An alternator is driven through thin steel discs on the engine's flywheel. The hub wanted here joins those discs to the alternator's shaft. Measure everything back from the face on which the discs bear.

- Discs: four of 1.5 mm, under a 6 mm clamping washer of 210 mm diameter. All have holes for eight M16 × 40 bolts, class 10.9, on a 174 mm circle; the bolts enter from the disc side.
- Shaft: 110.1 mm seat, with a key 28 × 16 × 100 mm centred at 61 mm.
- Fan: its flat face lies at 119.4 mm, and the hub must hold it back against the shaft's shoulder.
- Torque: 1,910 N m at 1,500 rpm. The discs must not slip.
- Cooling air passes round it.
- Yearly need: 50.

Friction, not bolt shear, should carry the torque. An M16 bolt drawn up to 265 N m clamps with 265 / (0.2 × 0.016) = 83 kN. Eight of them, at a friction of 0.15 and 87 mm radius, hold 8.6 kN m, over four times the 1,910 N m.

The flange is 210 mm across, like the washer, so the discs are gripped equally from both sides. It is 32 mm thick because the bolts reach 28 mm into it. The threads run right through and come out 4 mm clear of the 150 mm barrel.

The barrel runs back the full 119.4 mm, so its end face keeps the fan in place. It leaves 20 mm of wall round the bore, and 12 mm at the corners of the keyway. The hub is put on hot with 0.1 mm of interference, and the broached keyway backs up that grip.

Ductile iron takes the shrink stress without cracking. Sand casting gives the flanged shape from a simple pattern, and the hub is then turned all over to run true.

The part in FreeCAD (millimetres):

```python
"""Coupling hub.

x runs along the shaft's axis, toward the engine. The discs bear on the face at x = 1309.4 (DISC_X), from which the brief measures back.
"""

import math
import FreeCAD as App
import Part
from FreeCAD import Vector

BARREL_X = (95, 1050)
RING_T = 22
ADAPTOR_X = (BARREL_X[1] + RING_T, 1290)
SAE_DEPTH = 25.4
DISC_T = 1.5
DISCS = 4
DISC_X = ADAPTOR_X[1] + SAE_DEPTH - DISCS * DISC_T
HUB_SEAT = 110
FAN_X = 1100
FAN_HUB_X = (40, 90)
HUB_X, HUB_D, HUB_FLANGE = FAN_X + FAN_HUB_X[1], 150, (210, 32)  # the hub keeps the fan against its shoulder
HUB_KEY_W, HUB_KEY_DEPTH = 28, 6.4  # DIN 6885 A, with the depth of the keyway in the hub
PX = Vector(1, 0, 0)


def circle_of(d, count, start=0):
    angles = [math.radians(start + 360 * k / count) for k in range(count)]
    return [(d / 2 * math.cos(a), d / 2 * math.sin(a)) for a in angles]


def turned(*profile):
    """Revolves a profile of (place along x, radius) about the x axis."""
    points = [Vector(x, 0, r) for x, r in profile]
    section = Part.Face(Part.makePolygon(points + points[:1]))
    return section.revolve(Vector(0, 0, 0), PX, 360)


HUB_BOLTS = circle_of(174, 8, 22.5)

flange_x = DISC_X - HUB_FLANGE[1]
hub_r, flange_r, seat_r = HUB_D / 2, HUB_FLANGE[0] / 2, HUB_SEAT / 2
lead, seat_lead = 1, 0.5

# The hub, with a lead-in on both ends, on the shoulder and at both ends of the bore
hub = turned(
    (HUB_X, seat_r + seat_lead),
    (HUB_X, hub_r - lead),
    (HUB_X + 2 * lead, hub_r),
    (flange_x, hub_r),
    (flange_x, flange_r - lead),
    (flange_x + 2 * lead, flange_r),
    (DISC_X - 2 * lead, flange_r),
    (DISC_X, flange_r - lead),
    (DISC_X, seat_r + seat_lead),
    (DISC_X - seat_lead, seat_r),
    (HUB_X + seat_lead, seat_r),
)

# The keyway through the top of the bore
keyway = Part.makeBox(DISC_X - HUB_X, HUB_KEY_W, seat_r + HUB_KEY_DEPTH, Vector(HUB_X, -HUB_KEY_W / 2, 0))

bolt_holes = [Part.makeCylinder(16 / 2, HUB_FLANGE[1], Vector(flange_x, y, z), PX) for y, z in HUB_BOLTS]

result = hub.cut([keyway] + bolt_holes).removeSplitter()
Part.show(result)
```
